You are designing the wire-entry half of a two-pole mains terminal. The installer pushes four wires into it, 0.5 to 2.5 mm², each up to 3.7 over its insulation and stripped 8 to 10.

Datum: the entry face, the centreline, and the floor it sits on. Wire axes are at x ±2.8 and ±7.2, height 8.2. Behind them, at x ±5, lie two live bars 6.8 wide; they start 2.4 behind the face with their undersides at height 1. A spring in each bar passes a 40 N wire pull forward to this part.

A housing 20 wide is welded on top, from 5.1 to 23 behind the face. Its release levers come down to a stop at height 11.2. The floor has two holes, 3.5 across and 5 deep, at x ±5, 4.5 behind the face. The poles need a wall between them with a long seam. Air reaches 55 °C; 40,000 a year.

Live bars rest on this part, so it is flame-retardant PA6, injection moulded. Unfilled PA6 also lets the snap pegs bend.

A 1 mm floor carries a nose 5.1 mm long and 11.2 mm high, whose top stops the levers. Each entry starts as a 3.8 mm pocket, 4.1 mm deep, that shrouds the insulation. A funnel then narrows to 2.4 mm and steers the conductor into the bar.

Recesses in the back of the nose take the front ends of bars and springs, so a pull on a wire ends on a solid wall. A tongue, 1 mm wide and 1.6 high, runs along the middle and up the nose. It fits a groove in the housing, locates the weld and lengthens the way between the poles.

Two split pegs go through the floor's holes and catch by 0.4 mm. Two mould slides meet at the pegs and also form the entries and recesses.

The model, in CadQuery:

```python
"""Terminal base."""

from math import radians, tan
import cadquery as cq

DRAFT = 0.6
PLAY = 0.2
BLOCK_W = 20
BLOCK_L = 23
BLOCK_WALL = 1
POLE_X = 5
NOSE_D, NOSE_R, CHIN, CHIN_L, GROOVE_W, GROOVE_L = 11.2, 1, 5.6, 1.4, 0.8, 1
ENTRY_D, ENTRY_PITCH, ENTRY_DEPTH = 3.8, 4.4, 8.2
POCKET_L, NOSE_L, THROAT_D = 4.1, 5.1, 2.4
CHAMBER_W = 7.2
BARRIER_W, BARRIER_H, BARRIER_END = 1, 1.6, 21.6
PEG_AT, PEG_HOLE = 4.5, 3.5
PEG_GRIP, PEG_TIP, PEG_BARB, PEG_SLIT, PEG_FLATS = 5, 2, 0.4, 1.5, 2.2
BAR_FOOT = 2.4


def about(size, middle=0):
    return middle - size / 2, middle + size / 2


def block(x, y, z, draft=DRAFT):
    """A rib or pocket that narrows by the draft from the first z to the second."""
    plane = cq.Plane((sum(x) / 2, sum(y) / 2, z[0]), (1, 0, 0), (0, 0, z[1] - z[0]))
    return cq.Workplane(plane).rect(x[1] - x[0], y[1] - y[0]).extrude(abs(z[1] - z[0]), taper=draft)


def prism(x, *corners):
    """A side view of (y, z) corners, drawn out between two x."""
    return cq.Workplane("YZ", origin=(x[0], 0, 0)).polyline(corners).close().extrude(x[1] - x[0])


def barrier():
    """The base's tongue in the wall between the poles: it locates the weld, and makes the way along the seam 6 long."""
    return block(about(BARRIER_W), (POCKET_L, BARRIER_END), (BLOCK_WALL, BLOCK_WALL + BARRIER_H)).union(
        block(about(BARRIER_W), (POCKET_L, NOSE_L + BARRIER_H), (BLOCK_WALL, NOSE_D + PLAY / 2)))


def wire_entries():
    """Each has a pocket that shrouds the insulation, then a funnel for the conductor."""
    entry = (
        cq.Workplane("XY")
        .polyline([(0, 0), (ENTRY_D / 2, 0), (ENTRY_D / 2 - POCKET_L * tan(radians(DRAFT)), POCKET_L),
                   (THROAT_D / 2, NOSE_L - 0.1), (THROAT_D / 2, NOSE_L), (0, NOSE_L)])
        .close()
        .revolve(360, (0, 0, 0), (0, 1, 0))
    )
    return [entry.translate((x, 0, ENTRY_DEPTH)) for pole in (-POLE_X, POLE_X) for x in about(ENTRY_PITCH, pole)]


shank, barb, catch, tip = PEG_HOLE / 2 - 0.1, PEG_HOLE / 2 + PEG_BARB, -PEG_GRIP - PLAY / 2, -PEG_GRIP - PEG_TIP
peg = (
    cq.Workplane("XZ")
    .polyline([(0, 0), (0, tip), (shank - 0.2, tip), (barb, catch - 0.4), (barb, catch), (shank, catch), (shank, 0)])
    .close()
    .revolve(360, (0, 0, 0), (0, 1, 0))
    .intersect(cq.Workplane("XY").box(2 * PEG_HOLE, PEG_FLATS, -2 * tip))
    .cut(cq.Workplane("XY").box(PEG_SLIT, PEG_HOLE, -2 * tip))
)

base = cq.Workplane("XY").box(BLOCK_W, BLOCK_L, BLOCK_WALL, centered=(True, False, False))
# nose, whose wall takes a pull on the wires from the clamp springs
base = base.union(block(about(BLOCK_W), (0, NOSE_L), (BLOCK_WALL, NOSE_D)))
base = base.faces(">Z").edges("|Y").fillet(NOSE_R)
for entry in wire_entries():
    base = base.cut(entry)
base = base.cut(block(about(GROOVE_W), (-1, GROOVE_L), (NOSE_D, CHIN)))
for pole in (-POLE_X, POLE_X):
    base = (
        base
        .cut(block(about(CHAMBER_W, pole), (-1, CHIN_L), (BLOCK_WALL, CHIN)))
        .cut(prism(about(CHAMBER_W, pole), (BAR_FOOT - PLAY / 2, BLOCK_WALL), (BAR_FOOT - PLAY / 2, CHIN), (POCKET_L, CHIN),
                   (NOSE_L, CHIN + (ENTRY_D - THROAT_D) / 2), (NOSE_L, BLOCK_WALL)))
        .union(peg.translate((pole, PEG_AT, 0)))
    )
base = base.union(barrier())

result = base
```
